At each end of its stroke an air piston must be stopped softly, without touching metal.

- Moving mass 1.05 kg, speed 500 mm/s, with up to 201 N of air still pushing.
- The stop sits in a metal ring: recess 12.2 mm across and 2.5 deep, with an undercut 12.8 mm across over the 1.6 mm next to its floor. An 8 mm air hole opens in the floor's middle.
- The piston's flat face, 15.4 mm across, should first touch 2 mm in front of the metal ring.
- At one end a 5.97 mm rod passes through the middle.
- When air returns through the hole, it must act on the whole piston at once, though the piston still rests on the stop.
- It must stay in place without adhesive, at up to 100 °C.

1,600 pieces a year.

The moving mass brings 0.5 x 1.05 x 0.5² = 0.13 J, and the air adds work for as long as the rubber gives. A ring of 90 Shore A FKM, 12.2 x 8 mm and 4.5 high, stands 2 mm out of its recess. It should give about 1.3 mm at full pressure, so it takes 0.13 + 0.26 = 0.39 J and keeps 0.7 mm before metal meets metal. That travel is an estimate and needs a test.

FKM stands the heat. Compression moulding forms ring, bead and grooves together, with the mould parting at the top of the bead. The 12.8 mm bead snaps into the undercut and needs no adhesive.

Four grooves, 1.2 mm wide and 0.8 deep, cross the face. Without them, air would first reach only the 50 mm² inside the ring, less the rod's area at the front, instead of the whole face.

CAD program (FreeCAD, mm):

```python
"""Buffer. z = 0 lies on the floor of the recess. Air passes through the grooves while the piston rests on its face."""

import FreeCAD as App
import Part
from FreeCAD import Vector

STROKE = 120
GAP = 137  # clear between the blocks
LEAD_IN = 0.3
SEAT_DEPTH = 5
SPIGOT_L = 3.4
FLANGE_T = 0.8
THROAT_D = 8
RECESS_D, RECESS_DEPTH = 12.2, 2.5
UNDERCUT_D, UNDERCUT_L = 12.8, 1.6
AIR_GROOVES, AIR_GROOVE_W, AIR_GROOVE_DEPTH = 4, 1.2, 0.8
FACE_L = 1.2
LAND_L = 1
CUP_GROOVE_L = 2.8
GUIDE_ROOM = 4.6
RING_L = SPIGOT_L + FLANGE_T
RING_IN = SEAT_DEPTH - RING_L  # from a block's inner face to its end rings' faces
HALF_L = FACE_L + CUP_GROOVE_L + LAND_L
PISTON_L = 2 * HALF_L + GUIDE_ROOM
BUFFER_OUT = (GAP + 2 * RING_IN - STROKE - PISTON_L) / 2

height = RECESS_DEPTH + BUFFER_OUT
buffer = Part.makeCylinder(RECESS_D / 2, height)
buffer = buffer.fuse(Part.makeCylinder(UNDERCUT_D / 2, UNDERCUT_L)).removeSplitter()  # the bead that snaps in
buffer = buffer.makeChamfer(LEAD_IN, [e for e in buffer.Edges if abs(e.CenterOfMass.z) < 0.01])
buffer = buffer.cut(Part.makeCylinder(THROAT_D / 2, height))
groove = Part.makeBox(
    RECESS_D / 2,
    AIR_GROOVE_W,
    AIR_GROOVE_DEPTH,
    Vector(RECESS_D / 4, -AIR_GROOVE_W / 2, height - AIR_GROOVE_DEPTH),
)
for i in range(AIR_GROOVES):
    buffer = buffer.cut(groove.rotated(Vector(0, 0, 0), Vector(0, 0, 1), i * 360 / AIR_GROOVES))

result = buffer
Part.show(result)
```
